- Front half of a tilting camera pod under a toy drone's nose. It holds the camera in line with its window.
- Datum: middle of the tilt axis; x to the aircraft's left, f forward, z up.
- Side cheeks: faces at x ±12.6, with 5 mm axles on the tilt axis that reach in to x ±10.6. A 7 mm shoulder round the right axle comes in to x −12.32. A 12 mm foam washer round the left axle presses the pod against that shoulder.
- Back half: joins at f = 0. Two 1.7 mm tapping screws come from behind at x −4.5, z ±3.9, through 3.8 mm sockets 1.5 mm deep. The back half's 1.8 mm post ends at f 2.55, 0.05 mm behind the camera.
- Camera: 8 × 8 × 4 mm body, front face at f 6.6, centred at x 4.3, z 0.5; 5.6 mm barrel ending at f 8.9. It goes in from behind.
- Face plate: 18.6 × 12.6 × 1.1 mm, glued on; a gate mark on the back of its −x edge needs room.
- The pod tilts 90° down. Outdoors, dust and knocks.
- 100,000 a year.

The lens must sit square behind its hole, so this half locates everything and the other half only closes it, with a post that keeps the camera from backing out of its pocket. I mould it in ABS, which takes the glue for the face plate.

Splitting the pod on the tilt axis gives each half a half-round of the 5.2 mm axle holes. They then need no side slides, and the shell draws straight forward.

The shell is 24.6 mm wide, 0.3 mm clear of each cheek's face, and 16.6 high. It is drawn 0.02 mm off the shoulder, and the foam closes that gap. Its front edges taper in toward f 9. The camera drops into an 8.2 mm square pocket 2.5 mm deep, and its barrel passes a 5.8 mm hole. In front, an 18.8 × 12.8 mm recess, 1.2 deep, takes the face plate just below the rim. A small window in its floor clears the plate's gate mark.

Two 3.6 mm bosses run back 1.5 mm past the joint, so they line up the halves before the screws pull them together.

The model, in CadQuery:

```python
"""Camera front shell."""

import math
import cadquery as cq

WALL = 1.2
FINE_DRAFT = 0.6
PILOT = 1.35
BOSS = 3.8
CAMERA_W, CAMERA_R, CAMERA_REACH = 24.6, 8.3, 9
FACE_W = 18.6
FACE_H = 12.6
FACE_SINK = 1.2
EYE_AT = (4.3, 0.5)
EYE_D = 5.6
FACE_GATE = (1.2, 3)  # the face plate is gated on its back, over a window in the shell: length and width
IMAGER_W = 8
IMAGER_FACE = 6.6
CAMERA_SCREWS, CAMERA_SEAT = [(-4.5, 3.9), (-4.5, -3.9)], (1.5, 2.7)  # (x, z), and y of the faces against the boss and under the head
STUB_D = 5


def lean(height, degrees):
    return abs(height) * math.tan(math.radians(degrees))


def forward(height):
    """Sketches in x and z, heights toward the nose."""
    return cq.Workplane("XZ").workplane(offset=height)


def layer(height, width, tall, corner):
    outline = cq.Sketch().rect(width, tall).vertices().fillet(corner)
    return outline.moved(cq.Location(cq.Vector(0, 0, height)))


def camera_front_shape(depth=0.0):
    width, tall = CAMERA_W - 2 * depth, 2 * (CAMERA_R - depth)
    layers = [
        layer(-0.01 if depth else 0, width, tall, 0.5),
        layer(CAMERA_REACH - 1.6 - depth / 1.5, width - 0.6, tall - 0.4, 3.2 - depth),
    ]
    if not depth:
        layers.append(layer(CAMERA_REACH, FACE_W + 2.4, FACE_H + 2.2, 2.8))
    return cq.Workplane("XZ").placeSketch(*layers).loft(ruled=True)


def stub_holes():
    return (
        cq.Workplane("YZ")
        .circle((STUB_D + 0.2) / 2)
        .extrude(15, both=True)
        .cut(cq.Workplane("XY").box(20, 10, 10))
    )


shell = camera_front_shape().cut(camera_front_shape(WALL))

face_seat = (
    forward(CAMERA_REACH - FACE_SINK)
    .rect(FACE_W + 0.2, FACE_H + 0.2)
    .extrude(FACE_SINK + 1)
    .edges("|Y")
    .fillet(1.9)
)
shell = shell.cut(face_seat)

scar = (
    forward(IMAGER_FACE - 0.1)
    .center((FACE_GATE[0] - FACE_W) / 2 + 0.6, 0)
    .rect(FACE_GATE[0] + 1.2, FACE_GATE[1] + 1)
    .extrude(CAMERA_REACH - IMAGER_FACE + 0.1)
    .edges("|Y")
    .fillet(0.5)
)
shell = shell.cut(scar)

pocket_w = IMAGER_W + 0.2
pocket = forward(0).center(*EYE_AT).rect(pocket_w, pocket_w).extrude(IMAGER_FACE)
frame = (
    forward(IMAGER_FACE - 2.5)
    .center(*EYE_AT)
    .rect(pocket_w + 2 * WALL, pocket_w + 2 * WALL)
    .extrude(2.7)
    .edges("|Y")
    .fillet(WALL)
    .cut(pocket)
)
shell = shell.union(frame)

eye = forward(IMAGER_FACE - 1).center(*EYE_AT).circle((EYE_D + 0.2) / 2).extrude(13 - IMAGER_FACE)
shell = shell.cut(eye)

boss_r = (BOSS - 0.2) / 2
boss_h = CAMERA_SEAT[0] + IMAGER_FACE + 0.2
for x, z in CAMERA_SCREWS:
    boss = cq.Solid.makeCone(
        boss_r,
        boss_r + lean(boss_h, FINE_DRAFT),
        boss_h,
        cq.Vector(x, CAMERA_SEAT[0], z),
        cq.Vector(0, -1, 0),
    )
    shell = shell.union(cq.Workplane(obj=boss))

pilots = forward(-2).pushPoints(CAMERA_SCREWS).circle(PILOT / 2).extrude(IMAGER_FACE + 1.5)
shell = shell.cut(pilots).cut(stub_holes())

result = shell
```
